This jaw backs up a wire while a second jaw presses it from the front. Datum: mounting plate z = 0, tooth tips y = 0, y running away from the wire, x along it.

- Clamping force toward +y: 900 N, or 4,000 N from a strong hand. Pull along x: 500 N for both jaws.
- The moving jaw has teeth 10 mm wide, from z = 14 to 32, at 1.25 mm pitch, with a tip at x = 0. The teeth must mesh when empty.
- Wires of up to 4.5 mm lie on a 3 x 12 mm dowel pin, with its top at z = 18.7. It has to reach across 5 mm of opening. The moving jaw has a 3.6 mm hole for its end, 7 mm deep.
- Below are M4 threads at x = ±10, y = 9, and 3 mm dowels at x = ±6, y = 5, standing 4.5 mm proud.
- A return spring, 6 mm thick, pushes on the moving jaw at z = 8.5. It is fitted from behind and backed by an M8 set screw.
- 300 a year.

Teeth that bite wire all day must be hard, while a tapped hole should stay soft. I mill the jaw from O1 and harden only the teeth, then grind the sole square to them and nickel plate.

Clamping tips the jaw about its heel at y = 16. For a 2 mm wire and a strong hand that is 4,000 × 19.7 / 7 = 11.3 kN, so the two M4 screws are of class 10.9. The base is 30 mm wide for them and 19 mm high, up to the wire, so the toothed post above hardly bends. A step and a sloped buttress back it.

Nine vertical 90-degree grooves, 0.5 mm deep, lie half a pitch from the other jaw's.

The pin sits 6 mm deep and stands out 6 mm. Its hole is opened to 3.6 mm through the first 1.5 mm, so the press fit does not strain hard teeth. An M8 thread right through takes spring and plug. Inside corners have 0.5 mm radii against quench cracks.

The model, in CadQuery:

```python
"""Fixed jaw."""

import math
import cadquery as cq

CLEAR = {3: 3.4, 4: 4.5, 5: 5.5, 6: 6.6, 8: 9}  # ISO 273 medium
SINK = {4: 8, 5: 10}  # counterbores for ISO 4762
EDGE = 0.3  # broken edges
TIGHT = 0.02  # holes that hold a dowel are reamed so much under
SHEET = 1.5
DECK_H = 60
COVER_GAP = 0.8  # free height under the mounting plate
TURRET_H = 28
TURRET_FOOT = DECK_H + 5
SLOT_DEPTH = 12
CLAMP_H = DECK_H + COVER_GAP + SHEET
FIXED_DOWELS = [(-6, 6), (6, 6)]
CLAMP_DOWEL = (3, 12)
DOWEL_SEAT = 5
JAW_W, JAW_T, JAW_H, JAW_BASE_H = 10, 6, 32, 19
JAW_BACK_T, JAW_BACK_H, JAW_PROUD = 5.5, 28, 2  # the step behind the teeth; the teeth ahead of the base
QUENCH_R = 0.5  # roots of the hardened pieces, against cracks
TEETH_FOOT = 14  # the teeth run on below the wire
REST_PIN, REST_OUT, REST_HOLE, REST_RELIEF = (3, 12), 6, 3.6, 1.5  # the wire lies on this pin across the jaws' gap
REST_H = TURRET_FOOT + TURRET_H - SLOT_DEPTH - CLAMP_H - REST_PIN[0] / 2  # the pin's axis; its top lies at z = 18.7
BUTTRESS = 30  # the lean of the fixed post's back
TOOTH_PITCH, TOOTH_DEPTH = 1.25, 0.5  # 90 degree grooves, staggered between the jaws
FIXED_Y, FIXED_L, FIXED_T = 1, 30, 14
FIXED_SCREWS, FIXED_SINK = [(-10, 10), (10, 10)], 5
SPRING_H = 8.5


def pilot_drill(d):
    return round(d - 0.2, 1)


def reamed(d, depth):
    """A blind dowel hole: the pilot drill goes 1 deeper than the reamer."""
    pilot = pilot_drill(d)
    profile = [
        (0, 0),
        (d / 2 + EDGE, 0),
        (d / 2, EDGE),
        (d / 2, depth),
        (pilot / 2, depth),
        (pilot / 2, depth + 1),
        (0, depth + 1 + 0.3 * pilot),
    ]
    return cq.Workplane("XZ").polyline(profile).close().revolve(360, (0, 0), (0, 1))


step, back = JAW_T + JAW_BACK_T, JAW_PROUD + FIXED_T

# The serrated post, the step behind it and the buttress: tips on y = 0
post = (
    cq.Workplane("YZ")
    .polyline([
        (0, TEETH_FOOT),
        (JAW_PROUD, TEETH_FOOT),
        (JAW_PROUD, JAW_BASE_H),
        (back, JAW_BASE_H),
        (back, JAW_BACK_H - (back - step) / math.tan(math.radians(BUTTRESS))),
        (step, JAW_BACK_H),
        (JAW_T, JAW_BACK_H),
        (JAW_T, JAW_H),
        (0, JAW_H),
    ])
    .close()
    .extrude(JAW_W / 2, both=True)
)
jaw = (
    cq.Workplane("XY", origin=(0, JAW_PROUD + FIXED_T / 2, 0))
    .box(FIXED_L, FIXED_T, JAW_BASE_H, centered=(True, True, False))
    .union(post)
)

# Middles of the root edges
roots = [(0, JAW_T, JAW_BACK_H), (0, JAW_PROUD, TEETH_FOOT)]
for x in (-JAW_W / 2, JAW_W / 2):
    roots.append((x, (JAW_PROUD + back) / 2, JAW_BASE_H))
    roots.append((x, JAW_PROUD, (TEETH_FOOT + JAW_BASE_H) / 2))
root_edges = [jaw.edges(cq.selectors.NearestToPointSelector(p)).val() for p in roots]
jaw = jaw.newObject(root_edges).fillet(QUENCH_R)

grooves = (
    cq.Workplane("XY", origin=(0, 0, TEETH_FOOT))
    .rarray(TOOTH_PITCH, 1, round(JAW_W / TOOTH_PITCH) + 1, 1)
    .polygon(4, 2 * TOOTH_DEPTH)
    .extrude(JAW_H - TEETH_FOOT)
)
jaw = jaw.cut(grooves)

jaw = (
    jaw.copyWorkplane(cq.Workplane("XY", origin=(0, -FIXED_Y, JAW_BASE_H)))
    .pushPoints(FIXED_SCREWS)
    .cboreHole(CLEAR[4], SINK[4], FIXED_SINK)
)
jaw = (
    jaw.edges("%CIRCLE")
    .edges(cq.selectors.RadiusNthSelector(-1))
    .edges("<Z")
    .fillet(QUENCH_R)
)

# M8: the spring goes in here, ahead of its plug
jaw = jaw.cut(cq.Workplane("XZ", origin=(0, back, SPRING_H)).circle(8 / 2).extrude(FIXED_T))

# the wire rest is tight only behind the hardened teeth
rest = reamed(REST_PIN[0] - TIGHT, REST_PIN[1] - REST_OUT + 1)
jaw = jaw.cut(rest.rotate((0, 0, 0), (1, 0, 0), -90).translate((0, 0, REST_H)))
jaw = jaw.cut(cq.Workplane("XZ", origin=(0, 0, REST_H)).circle(REST_HOLE / 2).extrude(-REST_RELIEF))

for x, y in FIXED_DOWELS:
    jaw = jaw.cut(reamed(CLAMP_DOWEL[0], DOWEL_SEAT).translate((x, y - FIXED_Y, 0)))

result = jaw
```
